On a robot's forearm, an air hose and a signal cable end in two bulkhead fittings, where the tool's valve box plugs in. They need a bracket under the equipment plate. Datum: the first of two M6 threads in that plate's underside; x forward, y left, z up.
- Threads at y 0 and y 55, screwed from below.
- Fittings: M20 × 1.5, with 27 mm hexagons on both sides. Centres at x 74, y 45, z −300 and at x 14, y 25, z −284. Both point down, tilted by 15° about y, and share one plane.
- Hoses arrive from above and from the right, so that side stays open.
- Keep y between −30 and 90, and x above −45.
- A tug on a hose may reach 50 N in any direction.
- Oil mist, 400 a year.

The two fittings share a plane, so one bent strip can hold them: a tab under the equipment plate, an upright behind, and a floor that slopes down by 15°. Seen from the side it is a C, open to the front, and to the right where the hoses come in. The open side also lets a key reach the two screws.

It is S235 sheet, 4 mm thick and 98 mm wide, laser-cut and bent three-sided with two bends of 4 mm inner radius. The tab is 50 mm long, the upright 272 and the floor 138. The fittings go through 20.4 mm holes. They stand 65 mm apart, so a spanner fits on either 27 mm hexagon.

The thickness follows from the long upright. A 50 N tug at 0.3 m bends it and the tab with 15 N m. At the tab's two screw holes, 226 mm³ are left, which gives 66 MPa, less than a third of the steel's yield.

CAD program (CadQuery, mm):

```python
"""Interface plate. The brief's datum, the first M6 thread, lies at x 322, y 170, z 0 here; the axes point the same way."""

import math
import cadquery as cq


def polar(radius, angle, centre=(0, 0)):
    return centre[0] + radius * math.cos(math.radians(angle)), centre[1] + radius * math.sin(math.radians(angle))


CLEAR = {6: 6.6}
BULKHEAD_THREAD = 20  # M20 x 1.5
INTERFACE_SHEET = 4
INTERFACE_X = 290
INTERFACE_DEEP = 272
INTERFACE_SLOPE = 15
INTERFACE_SCREWS = [(INTERFACE_X + 32, y) for y in (170, 225)]
INTERFACE_PORTS = [(110, 215), (48, 195)]  # air, signals
INTERFACE_KNEE = (INTERFACE_X, -INTERFACE_DEEP)
Y0, Y1 = 150, 248

# The sheet's section, with sharp bends
end = polar(138, -INTERFACE_SLOPE, INTERFACE_KNEE)
inner_x = INTERFACE_X + INTERFACE_SHEET
inner_knee_z = -INTERFACE_DEEP + INTERFACE_SHEET * math.tan(math.radians((90 - INTERFACE_SLOPE) / 2))
section = [
    (INTERFACE_X + 50, 0),
    (INTERFACE_X, 0),
    INTERFACE_KNEE,
    end,
    polar(INTERFACE_SHEET, 90 - INTERFACE_SLOPE, end),
    (inner_x, inner_knee_z),
    (inner_x, -INTERFACE_SHEET),
    (INTERFACE_X + 50, -INTERFACE_SHEET),
]


def bend_edges(x, *heights):
    first, second = [cq.selectors.NearestToPointSelector((x, (Y0 + Y1) / 2, z)) for z in heights]
    return first + second


slope = math.radians(INTERFACE_SLOPE)
port_plane = cq.Plane(
    origin=(INTERFACE_X, 0, -INTERFACE_DEEP),
    xDir=(math.cos(slope), 0, -math.sin(slope)),
    normal=(math.sin(slope), 0, math.cos(slope)),
)

plate = (
    cq.Workplane("XZ", origin=(0, Y1, 0))
    .polyline(section)
    .close()
    .extrude(Y1 - Y0)
    .edges(bend_edges(INTERFACE_X, 0, -INTERFACE_DEEP))
    .fillet(2 * INTERFACE_SHEET)
    .edges(bend_edges(inner_x, -INTERFACE_SHEET, inner_knee_z))
    .fillet(INTERFACE_SHEET)
)

# screws
plate = (
    plate.copyWorkplane(cq.Workplane("XY"))
    .pushPoints(INTERFACE_SCREWS)
    .circle(CLEAR[6] / 2)
    .cutBlind(-INTERFACE_SHEET - 1)
)

# ports
plate = (
    plate.copyWorkplane(cq.Workplane(port_plane))
    .pushPoints(INTERFACE_PORTS)
    .circle((BULKHEAD_THREAD + 0.4) / 2)
    .cutBlind(INTERFACE_SHEET + 1)
)

result = plate
```
